Two of these per machine, 2,000 a year, stand on a patient lift's base and hold the pivot of its lifting arm. Take the pivot axis as datum.

- The 6 mm steel shelf has its top 93 mm below the axis and ends 47 mm toward the user. It has two slots, 20.3 x 6.3 mm, centred 49 and 99 mm toward the carer.
- A pivot boss, 32 mm across with a 26 mm spigot, sits on the inner face.
- A 33.7 mm knee-support pipe lies level along the inner face, 36 mm below the axis.
- A 15 mm stop block, 23 mm high, stands on the shelf between the pair, 19 mm toward the carer.

All of these are welded on. If the drive stalls on its end stop, each piece takes 11.5 kN at the pivot, mostly level and toward the carer. Indoor use, with frequent wiping.

The load lies in the plane of the piece, so a flat plate does the job. I laser-cut it from 6 mm S355 and coat it with the welded base.

The foot is 174 mm long. With 11.5 kN acting 93 mm up, it sees about 1,070 N m, and a section of 6 x 174 mm keeps that to 35 MPa. Two tabs, 20 mm wide and 5 mm deep, drop into the shelf's slots and set the plate square and in position for welding. They stop 1 mm short of the shelf's underside.

The pivot hole is 26.3 mm, a loose fit on the boss's spigot, since the bosses are reamed in line after welding. Bearing stress there is 11,500 / (6 x 26) = 74 MPa. The rear top corner has a 46 mm radius almost concentric with the hole, which leaves about 33 mm of steel round it. The front edge slopes out to the shelf and lengthens the foot on the carer's side.

The model, in CadQuery:

```python
"""Cheek, drawn from the side: x runs toward the user and y up from the floor. The pivot axis is at lift_at, not at the origin."""

import cadquery as cq

lift_at = (79, 283)
plate = 6
weld_play = 0.3
shelf_z = 184
shelf_back = 126
cheek_tabs, tab_w = (-20, 30), 20
cheek_corners = [(shelf_back, shelf_z + plate), (shelf_back, 336, 46), (-10, 316, 50), (-48, shelf_z + plate)]
lift_pivot = dict(spigot=26)

cheek = cq.Workplane("XY").polyline([c[:2] for c in cheek_corners]).close().extrude(plate)
for x, y, r in cheek_corners[1:3]:
    cheek = cheek.edges(cq.selectors.NearestToPointSelector((x, y, plate / 2))).fillet(r)

tabs = (
    cq.Workplane("XY")
    .pushPoints([(x, shelf_z + plate) for x in cheek_tabs])
    .rect(tab_w, 2 * (plate - 1))
    .extrude(plate)
)
spigot_hole = (
    cq.Workplane("XY")
    .moveTo(*lift_at)
    .circle((lift_pivot["spigot"] + weld_play) / 2)
    .extrude(plate)
)

result = cheek.union(tabs).cut(spigot_hole)
```
